Inside a robot's wrist, a short hollow spindle must hold a mitre gear exactly in place while a long, floating shaft drives it.

Distances run rearwards from the wrist centre:
- mitre gear: 25 mm bore, back face at 44 mm, with a 1 mm shim behind it;
- two 6206 bearings (30 × 62 × 16) at 45–61 and 85–101 mm;
- drive coupling: 30 mm bore, from 101 mm back;
- inside, a 16 mm shaft at its own speed. Its 6802 bearing (15 × 24 × 5) lies at 121–126 mm and its 16 × 22 × 3 seal at 116–119 mm. Its own gear hub begins at 26 mm.

Torque is 4.8 N m, peaks 14.4, reversing, at 3,300 rpm. Both gears are keyed and greased. We need 300 yearly.

Everything nests round one axis, so the spindle is a stepped tube, 99 mm long, turned from 42CrMo4 with ground seats.

Outside, a 35 mm collar 24 mm wide separates the two bearings, whose 30.01 mm seats lie on either side. The wide spacing steadies the overhung gear. The rear seat runs on to take the coupling. In front, the step from 30 to 25 mm stands at 45 mm from the wrist centre and backs the shim, so changing the shim moves the gear.

Inside, the 18 mm bore clears the inner shaft by 1 mm all round. At the rear it opens to 22 mm for the seal and 24 mm for the small bearing, leaving 3 mm of wall there. The front end stops 1 mm short of the inner gear's hub.

Flat keys, 5 × 3 × 12 mm and sunk only 1.9 mm, leave 1.6 mm of wall under the front one. A normal key would cut deeper.

The part in CadQuery (millimetres):

```python
"""Bend spindle. z = 0 is its rear end, 126 mm behind the wrist centre, and z runs forward.

The places named _AT and _END count forward from the elbow's axis; the wrist centre lies at FOREARM.
"""

import cadquery as cq

EDGE = 0.5  # chamfer on turned edges
PRESS = 0.01  # a shaft's oversize under a gear or a bearing's inner ring
SHIM = 1  # after DIN 988, chosen at assembly in steps of 0.1

FOREARM = 810
BEARINGS = {"6206": (30, 62, 16), "6802": (15, 24, 5)}  # ISO 15
HOUSING = BEARINGS["6802"][1] - PRESS  # bore that takes a pressed outer ring
TWIST_SEAL = (16, 22, 3)

# A parallel key after DIN 6885, and how deep it sits in the shaft.
KEY_WIDTH, KEY_HEIGHT, KEY_LENGTH, KEY_SUNK = 5, 3, 12, 1.9

MITRE_MOUNTING = 44
MITRE_SHOULDER = MITRE_MOUNTING + SHIM  # behind the shim that sets its backlash
BEND_SPINDLE_AT = 684
FRONT_BEARING_AT, SPACER_WIDE = FOREARM - MITRE_SHOULDER - BEARINGS["6206"][2], 24
SPACER_AT = FRONT_BEARING_AT - SPACER_WIDE
SPINDLE_SEAL_AT = BEND_SPINDLE_AT + 7
BEND_SPINDLE_END = FOREARM - 27

# Heights above the spindle's rear end
length = BEND_SPINDLE_END - BEND_SPINDLE_AT
collar_rear = SPACER_AT - BEND_SPINDLE_AT
collar_front = FRONT_BEARING_AT - BEND_SPINDLE_AT
gear_seat = FOREARM - MITRE_SHOULDER - BEND_SPINDLE_AT
bearing_floor = BEARINGS["6802"][2]
seal_floor = SPINDLE_SEAL_AT + TWIST_SEAL[2] - BEND_SPINDLE_AT


def chamfer_rims(body, size, *rims):
    """Chamfers the circular edges at the given (diameter, z) places."""

    def chosen(edge):
        return edge.geomType() == "CIRCLE" and any(
            abs(2 * edge.radius() - d) < 1e-3 and abs(edge.Center().z - z) < 1e-3 for d, z in rims
        )

    return body.edges().filter(chosen).chamfer(size)


def keyseat(shaft, z):
    """The cutter for a key's seat on the +x side of the shaft."""
    return (
        cq.Workplane(cq.Plane(origin=(shaft / 2 - KEY_SUNK, 0, z), xDir=(0, 0, 1), normal=(1, 0, 0)))
        .slot2D(KEY_LENGTH, KEY_WIDTH)
        .extrude(KEY_HEIGHT + 4)
    )


# Stepped shaft with its collar
collar = cq.Workplane("XY", origin=(0, 0, collar_rear)).circle(35 / 2).extrude(collar_front - collar_rear)
spindle = (
    cq.Workplane("XY")
    .circle((30 + PRESS) / 2)
    .extrude(gear_seat)
    .faces(">Z")
    .workplane()
    .circle((25 + PRESS) / 2)
    .extrude(length - gear_seat)
    .union(collar)
)

# Through bore, seal seat and bearing seat
spindle = (
    spindle.cut(cq.Workplane("XY").circle(18 / 2).extrude(length))
    .cut(cq.Workplane("XY").circle(TWIST_SEAL[1] / 2).extrude(seal_floor))
    .cut(cq.Workplane("XY").circle(HOUSING / 2).extrude(bearing_floor))
)

spindle = chamfer_rims(
    spindle,
    EDGE,
    (30 + PRESS, 0),
    (35, collar_rear),
    (35, collar_front),
    (30 + PRESS, gear_seat),
    (25 + PRESS, length),
    (18, length),
    (18, seal_floor),
    (HOUSING, 0),
)
# The narrow step between the bearing and the seal takes a smaller chamfer
spindle = chamfer_rims(spindle, 0.4 * (HOUSING - TWIST_SEAL[1]) / 2, (TWIST_SEAL[1], bearing_floor))

result = spindle.cut(keyseat(30, 16)).cut(keyseat(25, length - 8.5))
```
